Two are needed a year of this upright, which joins two 10 mm walls at one corner of a satellite's body and holds the deck above the base against 875 N at launch. Measured from its foot and from the body's outer corner, the base's top lies at 14 mm, the deck's underside at 169 and its top at 199; both plates are notched 26.2 by 22.2 mm with a 4.2 mm inside radius, the deck's lower edges chamfered 1 mm; the walls' inner faces lie 11 mm in, their ends 14.1. M3 screws enter 20 mm in through one wall at 20, 58, 96, 134 and 172 mm and through the other at 30, 74, 118 and 162, while an antenna mount with a 4.2 mm radius in its inside corner is screwed to the two outer faces at 169 and 174 mm, 7.5 mm from the corner, and to the top at 10 by 10 mm.

Screws alone shouldn't carry the deck, so the post gets a shoulder at each end. It is milled from 6061-T6 bar; an extrusion die would never pay at this number.

Outside is a 14 mm square rail that covers the walls' ends. Behind the walls stands a 15 mm bar with the wall threads, 6 mm deep. If the two rows were level, only 1 mm of metal would part their drill holes, but their heights differ by at least 10 mm.

The bar is cut back 4 mm over the lowest 14 mm and the top 30 mm. What remains stands on the base and under the deck, whose chamfer leaves about 10.9 x 2.8 mm of contact: 875 N gives 29 MPa.

A 3 x 7 mm rebate down the bar's inner corner clears the plates' 4.2 mm radius. The antenna mount's threads are 7 mm deep. The outer edge has a 5 mm bevel along its middle and a 4.5 mm one at the top. With 3 mm at the top, the bevel's two edges would run 0.17 mm into the antenna mount's 4.2 mm inside radius, and the mount couldn't lie flat on the outer faces; with 4.5 mm they lie 0.3 mm past the ends of that radius.

CAD program (FreeCAD, mm):

```python
"""Post."""

import math

import FreeCAD as App
import Part
from FreeCAD import Vector

PITCH = {2: 0.4, 2.5: 0.45, 3: 0.5, 4: 0.7, 5: 0.8}
R_WIDE = 6.2
HALF = 150
Z_FOOT = 58
Z_FLOOR = 72
Z_HUB = 154
Z_TOP = 257
POST, POST_IN, POST_REBATE = 14, 124, 3
POST_SHOULDER = 4  # the bar behind the walls stands on the base and carries the deck
POST_BEVEL, POST_BEVEL_Z, POST_TOP_BEVEL, POST_TOP_BEVEL_Z = 5, (96, 208), 4.5, 215  # the top one clears the antenna mount's inside radius of 4.2
POST_SCREW = 7.5  # from the outer corner
WALL_IN = 139
EDGE_T = 130
SIDE_EDGE_H = (-76, -38, 0, 38, 76)
END_EDGE_H = (-66, -22, 22, 66)
DECK_T = 30
SLEEVE_SCREWS = (-30, -25)
TAB_SCREW = -10
X, Y, Z = Vector(1, 0, 0), Vector(0, 1, 0), Vector(0, 0, 1)


def outline(*corners):
    """A flat shape through corners (x, y)."""
    points = [Vector(x, y, 0) for x, y in corners]
    return Part.Face(Part.makePolygon(points + points[:1]))


def tapped(size, depth, way, points):
    """Blind threads, with the tap drill two pitches deeper."""
    core, end = (size - PITCH[size]) / 2, depth + 2 * PITCH[size]
    cutters = []
    for point in points:
        p = Vector(*point)
        thread = Part.makeCylinder(size / 2, depth, p, way * -1)
        drill = Part.makeCylinder(core, end - depth, p - way * depth, way * -1)
        tip = Part.makeCone(core, 0, core * math.tan(math.radians(20)), p - way * end, way * -1)
        cutters.append(thread.fuse([drill, tip]))
    return cutters


def make_post():
    """The post of the corner at +X +Y: a rail outside, and a bar behind the two walls with a shoulder at each end."""
    length, wall, inner = Z_TOP - Z_FOOT, WALL_IN - HALF, POST_IN - HALF
    step, ledge = inner + POST_REBATE, inner + POST_SHOULDER
    piece = outline((0, 0), (-POST, 0), (-POST, wall), (inner, wall), (inner, ledge + POST_REBATE), (step, ledge + POST_REBATE), (step, inner), (wall, inner), (wall, -POST), (0, -POST)).extrude(Z * length)

    for z0, z1 in ((Z_FOOT, Z_FLOOR), (Z_TOP - DECK_T, Z_TOP)):
        piece = piece.cut(Part.makeBox(-inner, ledge - inner, z1 - z0, Vector(inner, inner, z0 - Z_FOOT)))

    for bevel, (z0, z1) in ((POST_BEVEL, POST_BEVEL_Z), (POST_TOP_BEVEL, (POST_TOP_BEVEL_Z - 2, Z_TOP + 10))):
        inset = bevel / math.sqrt(2)
        cutter = Part.makeBox(inset + 12, 12, z1 - z0, Vector(-inset, -6, z0 - Z_FOOT))
        cutter = cutter.makeFillet(R_WIDE, [e for e in cutter.Edges if e.BoundBox.YLength > 1])
        piece = piece.cut(cutter.rotated(Vector(0, 0, 0), Z, 45))

    holes = tapped(3, 6, Y, [(EDGE_T - HALF, wall, Z_HUB + h - Z_FOOT) for h in SIDE_EDGE_H])
    holes += tapped(3, 6, X, [(wall, EDGE_T - HALF, Z_HUB + h - Z_FOOT) for h in END_EDGE_H])
    holes += tapped(3, 7, X, [(0, -POST_SCREW, length + SLEEVE_SCREWS[0])])
    holes += tapped(3, 7, Y, [(-POST_SCREW, 0, length + SLEEVE_SCREWS[1])])
    holes += tapped(3, 7, Z, [(TAB_SCREW, TAB_SCREW, length)])
    for hole in holes:
        piece = piece.cut(hole)
    return piece.removeSplitter()


result = make_post()
Part.show(result)
```
